- Upper half of a two-part closure for a mains connector's contact pockets. It goes on after the wires are crimped, keeps molten plastic out, and backs the earth contact.
- Datum: connector face, measuring back; x across, z up.
- Housing: a bore of 26 x 17 mm, corners 2.5 mm, starts at 28.5 mm. A window through its top wall, 20 mm wide, runs from 28.5 to 33.5 mm; in it, at x 0, a 4 mm wide tooth, level with the bore, has its front at 31.1 mm.
- Cores, 3.6 to 4.0 mm thick: at x -10, z -4; x -3.5, z +4; x 3, z -4.
- The lower half meets this one at z -4 up to x -6.7, at +4 to x -0.3, at -4 to x 6.1, and at +4 beyond.
- Earth contact: rear edges at 22 mm, x -2 to 3.5, z 1.6 to 2.4 and 5.6 to 6.4, in a pocket about x 0, z 4 that measures 7.7 x 5.4 mm there and widens to the rear. A pin pushes it back with about 30 N.
- The plastic cast behind is thick; up to 40 mm is free among the cores.
- Near pins at 155 °C. 100,000 yearly.

The wires are already on, so the piece closes on them from the side. It is a 2.5 mm plate with three half holes. Each full hole is 3.7 mm, which pinches a nominal 3.8 mm core enough to hold back the melt. The thinnest core leaves 0.05 mm a side.

PA6-GF30 V0 stays stiff near hot contacts, though long heat needs a test. It is moulded between two plain mould halves, without slides.

One prong, 3.2 x 5.1 mm, reaches forward to 22.3 mm, 0.3 mm short of the earth contact. It covers about 5 mm² of the two rear edges, so 30 N gives 6 MPa.

The plate clears the bore by 0.05 mm a side. On its top edge a barb 4 mm wide and 0.5 mm high ramps up from the front and drops in front of the tooth, with a catch of 0.43 mm. That holds it until the casting backs it.

Two fins, 1.6 mm thick and 8 mm long, reach back between the cores to even out the casting's walls.

The model, in OpenSCAD:

```openscad
// Connector cap.

$fn = 96;

POLE_X = 6.5;  // IEC 60320 C19 to C22: line and neutral 13 apart, earth 8 off
POLE_Z = 4;
DRAFT = 0.5;
SNUG = 0.1;
FLOAT = 0.3;
SKIRT_H = 20;
SKIRT_WALL = 1.5;
FIN_T = 1.6;  // fins reach into the plastic cast behind and even its walls. Each in CAP_FINS: x, z, height, y of its end
POCKET_H = 5.1;
RIM_W = 30;
RIM_H = 20.4;
NOSE_END = 28.5;
FOLD_X = -3;
BOX_END = 22;
CORE_X = FOLD_X - 0.5;  // from a pin's axis to its core's
CAP_T = 2.5;
PRONG_W = 3.2;
PRONG_X = 1.8;
CAP_BACK = NOSE_END + CAP_T;
CAP_EDGE = (SKIRT_H - SNUG) / 2 - SKIRT_WALL;
SEAL_D = 3.7;  // the half holes pinch a core by up to 0.15 a side, and leave the thinnest 0.05
BARB_W = 4;
BARB_H = 0.5;
BARB_LAND = 0.5;
CAP_STEPS = [-6.7, -0.3, 6.1];  // x where the split steps between the levels of the poles
STEP_LEAN = 0.15;
CAP_FINS = [[-9, 3.5, 7, 39], [3.6, 4, 6, 39], [8.7, -1.8, 10, 39], [-3.2, -3.5, 6.5, 36]];
CONTACT_AT = [[0, POLE_Z], [POLE_X, -POLE_Z], [-POLE_X, -POLE_Z]];  // earth, line, neutral
CRIMP_AT = [for (at = CONTACT_AT) at + [CORE_X, 0]];
SKIRT_W = 29;
SKIRT_R = 4;
eps = 0.01;

// The plane across an end at y; its normal points to the face.
module across(y) {
    translate([0, y, 0]) rotate([90, 0, 0]) children();
}

module fins(root, sizes) {
    for (fin = sizes) {
        length = fin[3] - root;
        across(fin[3])
            translate([fin[0], fin[1], 0])
                hull()
                    for (side = [-1, 1])
                        translate([0, side * (fin[2] - FIN_T) / 2, 0])
                            cylinder(h = length + eps, r1 = FIN_T / 2 - length * tan(DRAFT), r2 = FIN_T / 2);
    }
}

module barb() {
    rotate([90, 0, 90])
        linear_extrude(BARB_W, center = true)
            polygon([
                [NOSE_END, CAP_EDGE],
                [NOSE_END, CAP_EDGE - eps],
                [CAP_BACK, CAP_EDGE - eps],
                [CAP_BACK, CAP_EDGE + BARB_H],
                [CAP_BACK - BARB_LAND, CAP_EDGE + BARB_H]
            ]);
}

module cap_outside() {
    inset = SKIRT_WALL + SNUG / 2;
    corner = SKIRT_R - inset;
    across(CAP_BACK)
        linear_extrude(CAP_T)
            offset(r = corner) offset(delta = -corner)
                square([SKIRT_W - 2 * inset, SKIRT_H - 2 * inset], center = true);
    barb();
    mirror([0, 0, 1]) barb();
    fins(CAP_BACK, CAP_FINS);
}

split_line = [
    [-RIM_W, -POLE_Z],
    for (i = [0 : 2], side = [-1, 1])
        [CAP_STEPS[i] + side * STEP_LEAN, side * [1, -1, 1][i] * POLE_Z]
];

module prongs() {
    length = NOSE_END - BOX_END - FLOAT;
    narrowing = 2 * length * tan(DRAFT);
    across(NOSE_END + eps)
        for (at = CONTACT_AT)
            translate([at[0] + PRONG_X, at[1], 0])
                linear_extrude(length + eps, scale = [1 - narrowing / PRONG_W, 1 - narrowing / POCKET_H])
                    square([PRONG_W, POCKET_H], center = true);
}

module seals() {
    across(CAP_BACK + eps)
        for (at = CRIMP_AT)
            translate([at[0], at[1], 0])
                cylinder(h = CAP_T + 2 * eps, d = SEAL_D);
}

module below_split() {
    across(NOSE_END)
        linear_extrude(2 * NOSE_END, center = true)
            polygon(concat(split_line, [[RIM_W, POLE_Z], [RIM_W, -RIM_H], [-RIM_W, -RIM_H]]));
}

difference() {
    union() {
        cap_outside();
        prongs();
    }
    seals();
    below_split();
}
```
